Eight supports carry the brushed sheet deck of a clean-room machine above its structural top plate, which makes 320 a year. The underside of the deck, a sheet 2 mm thick, lies 48 above the plate's upper face; the plate is 8 thick and reached from below by M6 x 20 screws, and nothing may show on the deck. An operator who leans on the deck may put 500 N on one support.

Since the deck must show no screw, each post is welded to its underside and screwed down from below the plate. The post is 304 round bar, like for like with the deck for welding, sawn to 48 and tapped M6 at its foot.

The M6 x 20 screw passes 8 of plate and so enters the post by 12, twice its diameter. The hole is 16 deep, which leaves 4 beyond the screw's tip, and it is blind, so the end under the deck stays solid for the weld. The weld's heat marks the 2 mm sheet above it, so it is laid in short runs, and the deck is brushed only after welding.

A diameter of 12 leaves 3 of steel round the thread. That is the weakest section, at π/4 × (12² - 6²) = 85 mm², and 500 N on it gives 6 MPa. The bar needs no turning: only its length and its thread matter.

CAD program (CadQuery, mm):

```python
"""Deck post."""

import cadquery as cq

FRAME_TOP = 1062
PLATE = 8
PLATE_Z = FRAME_TOP + PLATE
SHEET = 2  # thickness of the deck
DECK_Z = 1120
BOSS_D = 12
BOSS_TAPPED = 16

length = DECK_Z - SHEET - PLATE_Z

boss = (
    cq.Workplane("XY")
    .circle(BOSS_D / 2)
    .extrude(length)
    .faces("<Z")
    .workplane()
    .hole(6, BOSS_TAPPED)
)

result = boss
```
